Design the cable lug for a 200 A meter base: six in each, 120,000 a year. The electrician lays the cable in from the front, 4.7 to 17.3 mm bare, copper or aluminium.

Heights are from the lug's foot, which sits on a 4 mm copper strap. Two M5 x 14 bolts, 12 apart in line with the cable, come up through 1.2 mm washers and the strap.

A sliding nut closes the lug: 19 long, 22 wide for its first 9.5 mm of height, then 17.2, and 14 thick in all. Its ledges slope inwards at 1 in 4. It carries an M14 x 25 clamp screw tightened to 17 N·m, and must not drop out at the lower end when slack.

The meter's base is 55.7 up, and the screw must clear it on the largest cable. Lugs stand 48.7 apart; midway, insulating posts 17 across rise to 18. Live lugs need 8 mm of air between them.

Everything the cable and nut need is one constant section, so the lug is sawn 22 mm long from a 6061-T6 extrusion, drilled, tapped and tinned.

The cradle is 18 wide. Its floor is 9 thick, since the bolts reach 14 - 1.2 - 4 = 8.8 mm into it and must not touch the cable. A shallow vee gathers the strands. On the largest cable the screw's top is at 9 + 17.3 + 25 = 51.3, which clears the meter by 4.4.

Up to 21 the body is at most 26 wide, to pass the posts; above that it widens to 34 for the nut's grooves, leaving 14.7 to the next lug. The screw pulls with about 6.1 kN. The lips overlap the nut by 2 mm a side, so they bear 80 MPa, and their slope keeps the 5.6 mm walls from spreading.

A 2 mm hole takes a pin across one groove's lower end, where the nut stops.

CAD program (CadQuery, mm):

```python
"""Lug."""

import cadquery as cq

M5 = 5
FLOOR, CRADLE_R, CRADLE_UP, VEE = 9, 9, 6.5, 0.1  # 6 AWG to 350 kcmil; the shallow vee leaves no strand loose
NUT_UP = FLOOR + 19.5  # passes over the insulation of the largest cable
NUT_L, NUT_W, NUT_T, NUT_LEDGE, NUT_HOOK, NUT_PLAY = 19, 22, 14, 9.5, 0.25, 0.4
PIN_D, PIN_L, PIN_ROOM = 2, 8, 3
LUG_L, LUG_W, LUG_H, LUG_BOLTS = NUT_L + PIN_ROOM, 34, NUT_UP + NUT_T, 12


def symmetric(half):
    return [(-y, z) for y, z in reversed(half)] + half


def lug_body():
    """A cradle with two hooked grooves for the slide nut."""
    groove, lip = NUT_W / 2 + NUT_PLAY, NUT_UP + NUT_LEDGE
    sill, side = NUT_UP - NUT_PLAY, CRADLE_R + 4
    outside = (
        cq.Workplane("YZ")
        .polyline(symmetric([(CRADLE_R, 0), (side, FLOOR - 1), (side, sill - 6), (LUG_W / 2, sill - 2), (LUG_W / 2, LUG_H)]))
        .close()
        .extrude(LUG_L / 2, both=True)
        .edges("|X")
        .fillet(2)
    )
    channel = (
        cq.Workplane("YZ")
        .polyline(symmetric([(CRADLE_R, FLOOR + CRADLE_UP), (CRADLE_R, sill), (groove, sill), (groove, lip + NUT_HOOK * (groove - CRADLE_R)),
                             (CRADLE_R, lip), (CRADLE_R, LUG_H)]))
        .close()
        .extrude(LUG_L / 2, both=True)
    )
    cradle = cq.Workplane("YZ").center(0, FLOOR + CRADLE_UP).circle(CRADLE_R).extrude(LUG_L / 2, both=True)
    floor = (
        cq.Workplane("YZ")
        .polyline(symmetric([(CRADLE_R, 1), (CRADLE_R, FLOOR + VEE * CRADLE_R)]) + [(0, FLOOR)])
        .close()
        .extrude(LUG_L / 2, both=True)
    )
    return outside.cut(channel).cut(cradle).union(floor)


def pin_hole(length):
    """A pin crosses the lower end of one groove; the slide nut drops onto it."""
    seat = (PIN_ROOM - (length + PIN_D) / 2, LUG_W / 2, NUT_UP + NUT_LEDGE / 2)
    return cq.Workplane("XZ", origin=seat).circle(PIN_D / 2).extrude(PIN_L)


lug = (
    lug_body()
    .copyWorkplane(cq.Workplane("XY", origin=(0, 0, LUG_H)))
    .rarray(LUG_BOLTS, 1, 2, 1)
    .hole(M5)
    .cut(pin_hole(LUG_L))
)

result = lug
```
